Children's fingers must stay out of the belt drive on the back of a school router. Sizes: y from the machine's middle, z from the bench, depth from the rear plate's face.

Pulleys 22 across turn at (±133, 41.5) and (−86, 26) and reach 11.4 deep; idlers 15 across turn at (−108.5, 28.5) and (−59.5, 30.5), and their screw heads reach 12.2. Four M6 screw heads, 13.6 across and 3.3 deep, stand at (±133, 13) and (±133, 70). Three spacers, 12.5 long and 7 across with M4 threads behind, stand at (−147, 23), (0, 44.5) and (147, 23).

Plugs, lamps and a cable fitting fill y −56 to 106 up to z 27 and must stay reachable. The fitting, a hexagon 19 across flats, stands alone at the left end of that, at (−45, 16). The belt's lower run there stays above z 31.

The bed's top is at z 54; a flat sheet 210 wide slides out over the drive at that height. A switch at (147, 63) needs a shield, and its two thin wires a way through. Stay within y ±170. 400 a year.

One flat face with a lid over the belt is a laser-cut blank with a single bend. I use 5052, which bends well, 1.5 thick, powder coated. Open edges are broken, as hands touch them.

On the 12.5 spacers the face clears the idler screws by 0.3, so it must stay flat; the top bend stiffens it. That flange is level with the bed at z 54, covers y ±120 and stops 0.2 short of the rear plate. A sheet slides over it. Past its ends and from below, the face alone would leave a gap of 12.5 to the rear plate, right beside the pulleys, and only 4 or less keeps a child's fingertip out. So a wall 1 thick and 8.7 deep, a bent strip of the same 5052, stands inside the open edges; that leaves 3.8 to the plate and passes over the M6 heads by 0.5. It is glued in with a bead of epoxy after coating, as a weld's heat would warp the face. The reliefs at the flange's ends are only 2 wide and get no wall, because the belt's upper run passes there, up to z 52; above them, at y ±122, the wall starts at z 53. For the wall to clear the pulleys by 4, the face's lower edge is at z 10 and its left end rises to z 58. Reliefs at its ends keep the bend from tearing.

The face runs to y ±154 and down to z 10, 5 below the lowest pulley. An opening from y −60 to 108, up to z 28, frees the plugs and still hides the belt above it. But the idler at y −59.5 would hang 5 into it, so the opening's edge passes round that idler, at a radius of 10 from its centre, and the wall there clears it by 1.5. The cable fitting's centre is 20.5 from the idler's, which leaves 1 between edge and fitting, if the fitting is tightened with a flat toward the idler.

The right end rises to z 68 over the switch, with a 4 mm eye for its two wires, each 0.9 thick. An eye of 9 would let a child's fingertip in too, 7 from the pulley's rim. The three fixing holes are 4.5.

The model, in FreeCAD, has the wall in its place:

```python
"""Belt guard. X is the machine's y and Y its z; Z runs from the guard's outer face toward the rear plate, whose face is at Z 14."""

import math

import FreeCAD as App
import Part
from FreeCAD import Vector

CLEAR = {3: 3.4, 4: 4.5, 5: 5.5, 6: 7}  # clearance holes, ISO 273 medium; coarse for M6
BED_TOP = 54
GUARD_T, GUARD_GAP, GUARD_HALF, GUARD_FLANGE_HALF, GUARD_BOTTOM = 1.5, 12.5, 154, 120, 10
GUARD_EAR_R, GUARD_ARCH = 12, (-60, 108, 28)  # the arch clears conduit, plugs and lamps: from, to, height
GUARD_EAR_TOP, GUARD_EYE_AT, GUARD_EYE = 68, (145, 61), 4  # the right ear shields the Y switch, whose wires pass through it
GUARD_LEFT_TOP = 58
GUARD_WALL_T, GUARD_WALL_DEPTH, GUARD_WALL_FROM = 1, 8.7, 53  # leaves 3.8 to the rear plate; beside the flange it starts above the belt
IDLER_AT, IDLER_ROOM = (-59.5, 30.5), 10  # the opening's edge passes round this idler at that radius
SPACERS_AT = ((-147, 23), (0, 44.5), (147, 23))


def holes(points, d, depth):
    """Cylinders to cut holes with, standing on Z 0."""
    return [Part.makeCylinder(d / 2, depth, Vector(x, y, 0)) for x, y in points]


def rounded(corners):
    """A face from square corners (x, y) or (x, y, radius)."""
    points = [Vector(c[0], c[1], 0) for c in corners]
    arcs, ends = [], []
    for i, corner in enumerate(points):
        if len(corners[i]) == 2:
            arcs.append(None)
            ends.append((corner, corner))
            continue
        radius = corners[i][2]
        before = (points[i - 1] - corner).normalize() * radius
        after = (points[(i + 1) % len(points)] - corner).normalize() * radius
        middle = corner + (before + after) * (1 - math.sqrt(0.5))
        arcs.append(Part.Arc(corner + before, middle, corner + after).toShape())
        ends.append((corner + before, corner + after))
    edges = []
    for i, arc in enumerate(arcs):
        if arc:
            edges.append(arc)
        edges.append(Part.LineSegment(ends[i][1], ends[(i + 1) % len(ends)][0]).toShape())
    return Part.Face(Part.Wire(edges))


def past_idler(outline, depth, inset=0):
    """Extrudes the outline and leads the opening's edge round the idler that would hang into it."""
    idler = Part.makeCylinder(IDLER_ROOM - inset, depth, Vector(*IDLER_AT, 0))
    body = outline.extrude(Vector(0, 0, depth)).fuse(idler).removeSplitter()
    corners = ((GUARD_ARCH[0], IDLER_AT[1] - IDLER_ROOM), (IDLER_AT[0] + IDLER_ROOM, GUARD_ARCH[2]))
    upright = [e for e in body.Edges if e.BoundBox.ZLength > depth / 2]
    edges = [min(upright, key=lambda e: e.CenterOfMass.distanceToPoint(Vector(x, y, depth / 2))) for x, y in corners]
    return body.makeFillet(1 + inset, edges)


def guard_outline(top_edge, depth):
    """The guard's face in the machine's y and z, with its flange's strip running up to top_edge."""
    start, end, height = GUARD_ARCH
    relief = BED_TOP - 2 * GUARD_T - 1.5
    right, left = [[(GUARD_HALF, GUARD_BOTTOM, 3), (GUARD_HALF, ear, outer), (GUARD_FLANGE_HALF + 2, ear, inner),
                    (GUARD_FLANGE_HALF + 2, relief, 0.9), (GUARD_FLANGE_HALF, relief, 0.9), (GUARD_FLANGE_HALF, top_edge)]
                   for ear, outer, inner in ((GUARD_EAR_TOP, 3, 3), (GUARD_LEFT_TOP, GUARD_EAR_R, 3))]
    arch = [(start, GUARD_BOTTOM, 3), (start, height, 4), (end, height, 4), (end, GUARD_BOTTOM, 3)]
    return past_idler(rounded(right + [(-c[0], *c[1:]) for c in left[::-1]] + arch), depth)


def wall_room(depth):
    """The room inside the wall; it runs out over the reliefs and the flange's strip, which get no wall."""
    t, (start, end, height) = GUARD_WALL_T, GUARD_ARCH
    side, bottom, inside = GUARD_HALF - t, GUARD_BOTTOM + t, GUARD_FLANGE_HALF + 2 + t
    right, left = [[(side, bottom, 3 - t), (side, ear - t, outer - t), (inside, ear - t, 3 - t), (inside, GUARD_WALL_FROM)]
                   for ear, outer in ((GUARD_EAR_TOP, 3), (GUARD_LEFT_TOP, GUARD_EAR_R))]
    arch = [(start - t, bottom, 3 - t), (start - t, height + t, 4 + t), (end + t, height + t, 4 + t), (end + t, bottom, 3 - t)]
    return past_idler(rounded(right + [(-x, *rest) for x, *rest in left[::-1]] + arch), depth, t)


def bend_section(leg, t):
    """A right-angle bend of inside radius t and its leg, in the YZ plane, from the flat's underside at the origin, up toward +Z."""
    s = math.sqrt(0.5)
    inner = Part.Arc(Vector(0, 0, t), Vector(0, t * s, 2 * t - t * s), Vector(0, t, 2 * t)).toShape()
    outer = Part.Arc(Vector(0, 2 * t, 2 * t), Vector(0, 2 * t * s, 2 * t - 2 * t * s), Vector(0, 0, 0)).toShape()
    flat = Part.LineSegment(Vector(0, 0, 0), Vector(0, 0, t)).toShape()
    upright = Part.makePolygon([Vector(0, t, 2 * t), Vector(0, t, leg), Vector(0, 2 * t, leg), Vector(0, 2 * t, 2 * t)])
    return Part.Face(Part.Wire([flat, inner] + upright.Edges + [outer]))


GUARD_LEG = GUARD_T + GUARD_GAP - 0.2

guard = guard_outline(BED_TOP - 2 * GUARD_T, GUARD_T + GUARD_WALL_DEPTH)
guard = guard.cut(wall_room(GUARD_GAP).translated(Vector(0, 0, GUARD_T)))  # leaves the face and its wall, which is a strip glued in
section = bend_section(GUARD_LEG, GUARD_T).translated(Vector(-GUARD_FLANGE_HALF, BED_TOP - 2 * GUARD_T, 0))
guard = guard.fuse(section.extrude(Vector(2 * GUARD_FLANGE_HALF, 0, 0))).removeSplitter()
guard = guard.cut(holes(SPACERS_AT, CLEAR[4], GUARD_T) + holes([GUARD_EYE_AT], GUARD_EYE, GUARD_T))

result = guard.removeSplitter()
Part.show(result)
```
